- Job: keep rain and dust (IP65) out of a drone's electronics bay at a removable belly hatch.
- The hatch is a 2 mm aluminium sheet, 206 x 134 mm, corners R6.
- It covers an opening of 184 x 112 mm, corners R6, in another 2 mm sheet. Both are centred on the datum.
- Ten M3 screws pass through the joint at (±96.5, ±60.5), (±32.5, ±61.5) and (±97.5, 0).
- Tightened, the two sheets stand 1 mm apart. Nothing but the seal sets that gap, and the sheets bend if the seal is stiff.
- Units up to the full size of the opening pass through when the hatch comes down.
- The hatch is opened for service and closed again on the same seal.
- Quantity: 100 a year.

The screws are up to 65 mm apart in 2 mm sheet. Solid rubber would bow the hatch between them and leak there, so the gasket is closed-cell foam, which yields under little force and takes up hardly any water.

It is 1.5 mm thick and is squeezed to the 1 mm gap, by a third.

The outline follows the hatch and the window follows the opening, which gives a frame 11 mm wide and leaves the way free for the units. The screws pass through 3.4 mm holes with at least 3.8 mm of foam to the nearest edge, so the seal is not cut through at any screw.

It is laser-cut from sheet in one piece. There is no joint in the frame to leak, and no die to pay for at 100 a year.

CAD program (FreeCAD, mm):

```python
"""Front gasket. The brief's datum, the middle of the opening, lies at (0, -94) here."""

import FreeCAD as App
import Part
from FreeCAD import Vector

SIDES = (-1, 1)
M3_CLEAR = 3.4
FRONT_HATCH = (-94, 112)
HATCH_W = 184
HATCH_CORNER = 6
HATCH_RIM = 11
GASKET_T = 1.5


def mirrored(x, y):
    return [(i * x, j * y) for i in SIDES for j in SIDES]


def hatch_screws(hatch):
    middle, length = hatch
    x, y = (HATCH_W + HATCH_RIM) / 2, (length + HATCH_RIM) / 2
    return [(dx, middle + dy) for dx, dy in mirrored(x - 1, y - 1) + mirrored(x / 3, y) + [(-x, 0), (x, 0)]]


def rounded_plate(middle, width, length):
    plate = Part.makeBox(width, length, GASKET_T, Vector(-width / 2, middle - length / 2, 0))
    corners = [e for e in plate.Edges if e.BoundBox.ZLength > GASKET_T / 2]
    return plate.makeFillet(HATCH_CORNER, corners)


hatch = FRONT_HATCH

middle, length = hatch
frame = rounded_plate(middle, HATCH_W + 2 * HATCH_RIM, length + 2 * HATCH_RIM)
opening = rounded_plate(middle, HATCH_W, length)
holes = [Part.makeCylinder(M3_CLEAR / 2, GASKET_T, Vector(x, y, 0)) for x, y in hatch_screws(hatch)]

result = frame.cut([opening] + holes)
Part.show(result)
```
